Splice crews open the tray in the field with bare fingers, so its lid is held by a nut that needs no tool. Taking the lid's top face as z = 0, an M4 x 0.7 steel stud rises to z 20.5 through a 4.5 mm hole. The nut bears on the lid, which is thin ABS, and clamps lid and tray to the drawer.

It has to run down the whole stud and survive many openings without stripping. Nothing else stands near it; overhead there are 29 mm to a roof that the drawer slides under. One per box, 4,000 a year.

Plastic threads on a steel stud wear with repeated use, so the thread is a bought brass M4 insert, 5 long, in a moulded PA6 body.

The insert goes in from above and sits on a shoulder 0.9 mm above the foot. Tightening pulls it down onto that shoulder rather than out of the plastic. A 4.3 mm hole below lets the stud pass right through.

The body is 14.5 mm in diameter and 6 high, with 18 flutes for the fingers. Its foot spreads the clamping force over the thin lid, well beyond the 4.5 mm hole.

Solid, it would be thick enough to sink as it cools. A ring groove 4.2 deep, cored from below between diameters of 8.8 and 11.2, leaves a hub round the insert, an outer rim and a 1.8 mm top. Everything draws in a straight pull.

CAD program (OpenSCAD, mm):

```openscad
// Thumb nut.

$fn = 96;

DRAFT = 1;
ROOT = 0.4;
NUT_D = 14.5;
NUT_H = 6;
NUT_FLUTES = 18;
FLUTE_D = 1.4;
NUT_HUB = 8.8;  // cored from below
NUT_RIM = 11.2;
NUT_TOP = 1.8;
INSERT_D = 5;
INSERT_SEAT = 0.9;
NUT_BORE = 4.3;

NUT_FILLET = 0.6;
FLUTE_FLARE = 0.2;
CSK_D = INSERT_D + 0.4;
eps = 0.01;

// Symmetric trapezoid, w wide at y = 0, drafted up to y = h, with rounded
// top corners; it runs on below y = 0 by more than the corner radius r.
module drafted_profile(w, h, r) {
    below = 2 * r;
    bottom = w / 2 + below * tan(DRAFT);
    top = w / 2 - h * tan(DRAFT);
    offset(r = r)
        offset(delta = -r)
            polygon([[-bottom, -below], [bottom, -below], [top, h], [-top, h]]);
}

module nut() {
    rotate_extrude()
        intersection() {
            drafted_profile(NUT_D, NUT_H, NUT_FILLET);
            square([NUT_D, NUT_H + 1]);
        }
}

module flute() {
    flare = eps * FLUTE_FLARE / NUT_H;
    translate([0, 0, -eps])
        cylinder(h = NUT_H + 2 * eps,
                 r1 = FLUTE_D / 2 - flare,
                 r2 = FLUTE_D / 2 + FLUTE_FLARE + flare);
}

module flutes() {
    for (i = [0 : NUT_FLUTES - 1])
        rotate([0, 0, i * 360 / NUT_FLUTES])
            translate([NUT_D / 2, 0, 0])
                flute();
}

module groove() {
    rotate_extrude()
        translate([(NUT_RIM + NUT_HUB) / 4, 0])
            drafted_profile((NUT_RIM - NUT_HUB) / 2, NUT_H - NUT_TOP, ROOT);
}

module insert_hole() {
    translate([0, 0, INSERT_SEAT])
        cylinder(h = NUT_H - INSERT_SEAT + eps, d = INSERT_D);
    // 90 degree countersink
    translate([0, 0, NUT_H - CSK_D / 2])
        cylinder(h = CSK_D / 2 + eps, r1 = 0, r2 = CSK_D / 2 + eps);
}

difference() {
    nut();
    flutes();
    groove();
    insert_hole();
    translate([0, 0, -eps])
        cylinder(h = NUT_H + 2 * eps, d = NUT_BORE);
}
```
